This lid is glued onto a drone's battery case and must also stop the pack from being pushed in upside down. Measure from the case's rim plane, front edge (y = 0) and centreline.

The case is 33 mm wide with 1.1 mm walls, straight to y = 73.5 and slightly bowed to 76.9 at the tail. The cell, 30 wide, lies from y = 6.5 to 58.5. A board stands across the front with its rear face at y = 3.05; its Micro-USB socket faces up behind that face. Sprung contacts 4 wide slope down past the front edge at x = ±7.5 to the board's front face, 5.4 below the rim; leave them free room there to y = 1.8.

The bay is 14.7 high. Its mouth, at about y = 73, is 33.4 wide, but 35 wide in the top 1.5 mm.

In the case's floor, whose inner face is 12.2 below the rim, a latch tongue runs from its root at y = 59 to its tip at y = 72. A thumb lifts the tip 0.8 mm to free the pack, and must not lift it by 2. Yearly need: 200,000.

A flat ABS moulding, 1.1 mm thick, closes the case and takes on two guarding jobs without extra pieces.

Small wings near the tail make the lid 34.6 mm wide. The right way up, they pass through the wide top of the mouth. Upside down, they meet the 33.4 mm part, and the pack stops about 9 mm short of home, away from the contacts.

A post hangs down at y = 70 and ends 1.2 mm above the tongue. The tip can then rise about 1.3 mm: enough to free the latch, and short of the 2 mm limit.

Four lips, 1.1 mm deep, locate the lid inside the case walls and take the glue. They stand only before and behind the cell, because beside it there is no room. An opening of 8.6 x 3.4 mm serves the USB socket, and two notches in the front edge clear the contacts. The upper front edge has a 0.4 mm chamfer to lead the pack in. The mould parts at the flat underside.

The part in build123d (millimetres):

```python
"""Pack lid, in the drone's coordinates: the case's front edge lies at y = -16, and its rim plane at z = 22.6."""

from math import radians, tan
from build123d import *

WALL = 1.2
THIN = 1.1
DRAFT = 1
SHUT = 4  # degrees at the edges of windows, where the mould's halves shut on each other
FIT = 0.1
GLUE = 0.05
PCB = 0.8
BELLY_Z = 8
CELL, SWELL = (30, 52, 11), 1.2  # room over the pouch, which grows by a tenth as it ages
PACK_HALF = 16.5
PACK_FRONT = -16
PACK_LOW = BELLY_Z + WALL + FIT
PACK_HEIGHT = CELL[2] + SWELL + 2 * THIN
PACK_TOP = PACK_LOW + PACK_HEIGHT
PACK_PLAN = [(PACK_HALF, PACK_FRONT, 1.6), (PACK_HALF, 57.5, 1.6), (0, 60.9, 60)]
CELL_Y = -9.5
USB = (8.6, 3.4)
JOINT_ROOM = 1.15
LID_NOSE = 0.4
LATCH_ROOT = 43
LATCH_TIP = 56
PACK_KEY, LATCH_BACKSTOP = (0.8, 48, 57.2), (54, 1.2)  # the lid's wings, which keep an upturned pack off the contacts: width, from, to
CONTACT_X = 7.5
CONTACT_Y = -22
CONTACT = (4, 0.4)


def both(half):
    """A whole plan, anticlockwise, from its left half."""
    return half + [(-x, y, r) for x, y, r in reversed(half) if x]


def outline(corners, inset=0):
    """A polygon with round corners, moved in by inset: one number, or one for each edge that ends at a corner."""
    insets = inset if isinstance(inset, (list, tuple)) else [inset] * len(corners)
    spots, lines = [Vector(x, y) for x, y, _ in corners], []
    for k, spot in enumerate(spots):
        way = (spot - spots[k - 1]).normalized()
        normal = Vector(-way.Y, way.X)
        lines.append((normal, normal.dot(spot) + insets[k]))
    with BuildSketch() as sketch:
        moved = []
        for k, ((n, a), (m, b)) in enumerate(zip(lines, lines[1:] + lines[:1])):
            turn = n.X * m.Y - n.Y * m.X
            shrink = min(insets[k], insets[(k + 1) % len(insets)]) * (1 if turn > 0 else -1)
            moved.append((Vector((a * m.Y - b * n.Y) / turn, (b * n.X - a * m.X) / turn), corners[k][2] and max(corners[k][2] - shrink, 0.3)))
        Polygon(*[spot for spot, _ in moved], align=None)
        for spot, radius in moved:
            if radius:
                fillet(sketch.vertices().sort_by_distance(spot)[0], radius)
    return sketch.sketch


def stack(*levels, plane=Plane.XY, ruled=True):
    """A loft through (height, sketch) levels above a plane."""
    with BuildPart() as part:
        loft([plane.offset(height) * sketch.face() for height, sketch in levels], ruled=ruled)
    return part.part


def lean(height, angle=DRAFT):
    return abs(height) * tan(radians(angle))


def oblong(x0, x1, y0, y1, radius=0):
    return [(x0, y0, radius), (x1, y0, radius), (x1, y1, radius), (x0, y1, radius)]


def rib(corners, tip, root, plane=Plane.XY, draft=DRAFT):
    """A prism that has its plan's size at tip, and grows toward root by the draft."""
    return stack((tip, outline(corners)), (root, outline(corners, -lean(tip - root, draft))), plane=plane)


def turned(profile, at=Location()):
    """A revolve of (radius, z) points about z."""
    with BuildPart() as part:
        with BuildSketch(Plane.XZ):
            Polygon(*profile, align=None)
        revolve(axis=Axis.Z)
    return at * part.part


def pegs(d, tip, root, places=((0, 0),), draft=DRAFT):
    """Round bosses or core pins of diameter d at tip."""
    peg = turned([(0, tip), (d / 2, tip), (d / 2 + lean(tip - root, draft), root), (0, root)])
    return [Pos(x, y) * peg for x, y in places]


def block(x0, x1, y0, y1, z0, z1):
    with BuildPart() as part:
        with Locations(((x0 + x1) / 2, (y0 + y1) / 2, (z0 + z1) / 2)):
            Box(abs(x1 - x0), abs(y1 - y0), abs(z1 - z0))
    return part.part


def flip(shape):
    """The same on the other side of the aircraft."""
    return shape.mirror(Plane.YZ)


CONTACT_SCREWS = [(side * CONTACT_X, CONTACT_Y) for side in (1, -1)]
PACK_SPLIT = PACK_TOP - THIN
PACK_BOARD_Y = PACK_FRONT + THIN + JOINT_ROOM


def contact_windows():
    half, sill, top = CONTACT[0] / 2 + 0.6, PACK_LOW + 3.5, PACK_TOP + 1
    return [rib(oblong(x - half, x + half, PACK_FRONT - 1, PACK_BOARD_Y - 0.2 - lean(top - sill, SHUT)), sill, top, draft=SHUT) for x, _ in CONTACT_SCREWS]


with BuildPart() as part:
    with BuildSketch(Plane.XY.offset(PACK_SPLIT)):
        add(outline(both(PACK_PLAN)))
        add(outline(oblong(-PACK_HALF - PACK_KEY[0], PACK_HALF + PACK_KEY[0], *PACK_KEY[1:], 0.7)))
        add(outline(oblong(-USB[0] / 2, USB[0] / 2, PACK_BOARD_Y + PCB - 0.3, PACK_BOARD_Y + PCB - 0.3 + USB[1], 0.5)), mode=Mode.SUBTRACT)
    extrude(amount=THIN)
    chamfer(part.edges().group_by(Axis.Y)[0].sort_by(Axis.Z)[-1], LID_NOSE)
    add(contact_windows(), mode=Mode.SUBTRACT)
    # Lips that locate it and take the glue, clear of the cell
    edge = PACK_HALF - THIN - GLUE
    lips = [block(edge - THIN, edge, y0, y1, PACK_SPLIT - THIN, PACK_SPLIT) for y0, y1 in ((PACK_BOARD_Y + PCB + 0.5, CELL_Y - 0.3), (LATCH_ROOT, LATCH_TIP))]
    add(lips + [flip(lip) for lip in lips])
    # A post keeps a thumb from overbending the latch
    add(pegs(2 * THIN, PACK_LOW + THIN + LATCH_BACKSTOP[1], PACK_SPLIT, [(0, LATCH_BACKSTOP[0])]))

result = part.part
```
